- Earth conductor in a surge arrester: joins a gas tube, the PE busbar's clip and the terminal for the earth wire.
- Datum: X from the middle of five busbars, Y forwards from 10 mm behind the bars' fronts, Z inwards from the outer face of the cover, which closes one side of the case.
- Gas tube 24 mm across at X -76, Y 50, electrode towards the cover at Z 16.9; soldered.
- PE clip: flat face at Y 23.2, 13 mm wide and centred on X -80, Z 2.2 to 12.6, facing the bar; welded.
- Terminal: the wire, 8 mm across, runs along X and is pressed up against a copper face at Y 31. An M6 screw at X -99, Z 24.3 bears down from the front with 3.3 kN. The steel clamp round it is 9.4 mm wide inside (Z 19.6 to 29.0) and spans X -105.3 to -92.7.
- Carries 30 kA surges; about 16 mm² of copper wanted throughout.
- Yearly quantity 30,000.

Three connections in three planes could be three pieces, but each joint would carry 30 kA. I make one stamping in 2 mm copper, tinned.

At 2 mm, a strip 8 mm wide gives the 16 mm². That lets two strips stand side by side, 2 mm apart, next to the clamp. One bends towards the cover and runs under the clip's face. The other bends the opposite way and becomes the terminal's tongue. Thinner copper would need wider strips.

The tongue is 8.8 mm wide, so it passes through the 9.4 mm clamp, and has 17.6 mm² of section. The screw presses on its top and the wire on its underside at the same place. The 3.3 kN therefore squeezes the copper and does not bend it.

Inner bend radii are 1.6 mm, and a progressive die makes both bends.

The model, in CadQuery:

```python
"""Earth link."""

import cadquery as cq

WALL = 1.8
PLAY = 0.2
BODY_W = 29.5
FLOOR = BODY_W - WALL
LINK_T, EARTH_T, LINK_R, LINK_Y, LINK_TIP, NOSING = 1.2, 2, 1.6, 22, 3, 1
EARTH_W = 8
VARISTOR_Y = 50
EARTH_TUBE = (24, 9)
EARTH_TUBE_X = -76
SOLDER, STACK_PLAY = 0.1, 0.5  # a solder joint's thickness, and the room left behind the stack
NEUTRAL_Z = FLOOR - STACK_PLAY - LINK_T  # the stack, from the case's floor toward its cover: neutral link, gas tube, this part
EARTH_TUBE_Z = NEUTRAL_Z - SOLDER - EARTH_TUBE[1]
EARTH_Z = EARTH_TUBE_Z - SOLDER - EARTH_T
BRIDGE_Y = LINK_Y + LINK_T
TERMINAL_X = -99
TERMINAL_Z = 24.3
CAGE_L = 12.6
TONGUE_Y, TONGUE_W = 31, 8.8  # lower than the roof of the wire's entry in the case, so that the wire bears on copper only
TONGUE_END = TERMINAL_X - CAGE_L / 2 + PLAY
TONGUE_ROOT = [TERMINAL_X + CAGE_L / 2 + 2 * PLAY + x for x in (0, EARTH_W)]
EARTH_LEG = [x + EARTH_W + EARTH_T for x in TONGUE_ROOT]


def figure(*corners):
    """A sketch through corners (x, y), or (x, y, radius), anticlockwise."""
    points = [corner[:2] for corner in corners]
    sketch = cq.Sketch().polygon(points + points[:1])
    for x, y, radius in (corner for corner in corners if len(corner) == 3):
        sketch = sketch.reset().vertices(cq.selectors.NearestToPointSelector((x, y, 0))).fillet(radius)
    return sketch.reset()


LEG_Y, LOBE_Y, LOBE_Z = BRIDGE_Y + LINK_R, TONGUE_Y + EARTH_T + LINK_R, EARTH_Z + EARTH_T + LINK_R  # where the links' bends end
EARTH_PLATE = [  # by the large tube and the tongue's root
    (EARTH_LEG[1], LEG_Y), (EARTH_LEG[1], VARISTOR_Y - 8, 2), (EARTH_TUBE_X + 8, VARISTOR_Y - 8, 3), (EARTH_TUBE_X + 8, VARISTOR_Y + 8, 3), (TONGUE_ROOT[1], VARISTOR_Y + 8, 3),
    (TONGUE_ROOT[1], LOBE_Y + 2 + EARTH_W, 2), (TONGUE_ROOT[0], LOBE_Y + 2 + EARTH_W, 3), (TONGUE_ROOT[0], LOBE_Y), (TONGUE_ROOT[1], LOBE_Y),
    (TONGUE_ROOT[1], LOBE_Y + 2, 0.9), (EARTH_LEG[0], LOBE_Y + 2, 0.9), (EARTH_LEG[0], LEG_Y)]
TONGUE = [  # X and Z
    (TONGUE_ROOT[1], LOBE_Z), (TONGUE_ROOT[1], TERMINAL_Z, 2), (TONGUE_ROOT[0] + 0.7, TERMINAL_Z + TONGUE_W / 2, 2), (TONGUE_END, TERMINAL_Z + TONGUE_W / 2, NOSING),
    (TONGUE_END, TERMINAL_Z - TONGUE_W / 2, NOSING), (TONGUE_ROOT[0], TERMINAL_Z - TONGUE_W / 2, NOSING), (TONGUE_ROOT[0], LOBE_Z)]
LEG_BEND = [  # Y and Z
    (LEG_Y + 1, EARTH_Z), (LEG_Y + 1, EARTH_Z + EARTH_T), (BRIDGE_Y - EARTH_T, EARTH_Z + EARTH_T, LINK_R + EARTH_T),
    (BRIDGE_Y - EARTH_T, LINK_TIP), (BRIDGE_Y, LINK_TIP), (BRIDGE_Y, EARTH_Z, LINK_R)]
TONGUE_BEND = [  # Y and Z
    (TONGUE_Y, EARTH_Z, LINK_R + EARTH_T), (LOBE_Y + 1, EARTH_Z), (LOBE_Y + 1, EARTH_Z + EARTH_T),
    (TONGUE_Y + EARTH_T, EARTH_Z + EARTH_T, LINK_R), (TONGUE_Y + EARTH_T, LOBE_Z + 0.5), (TONGUE_Y, LOBE_Z + 0.5)]

plate = cq.Workplane("XY", origin=(0, 0, EARTH_Z)).placeSketch(figure(*EARTH_PLATE)).extrude(EARTH_T)

# the leg turns in under the clip's flat face
leg = (
    cq.Workplane("YZ", origin=(EARTH_LEG[0], 0, 0))
    .placeSketch(figure(*LEG_BEND))
    .extrude(EARTH_W)
    .edges("|Y and <Z")
    .fillet(NOSING)
)

lobe = cq.Workplane("YZ", origin=(TONGUE_ROOT[0], 0, 0)).placeSketch(figure(*TONGUE_BEND)).extrude(EARTH_W)
tongue = cq.Workplane("XZ", origin=(0, TONGUE_Y, 0)).placeSketch(figure(*TONGUE)).extrude(-EARTH_T)

result = plate.union(leg).union(lobe).union(tongue)
```
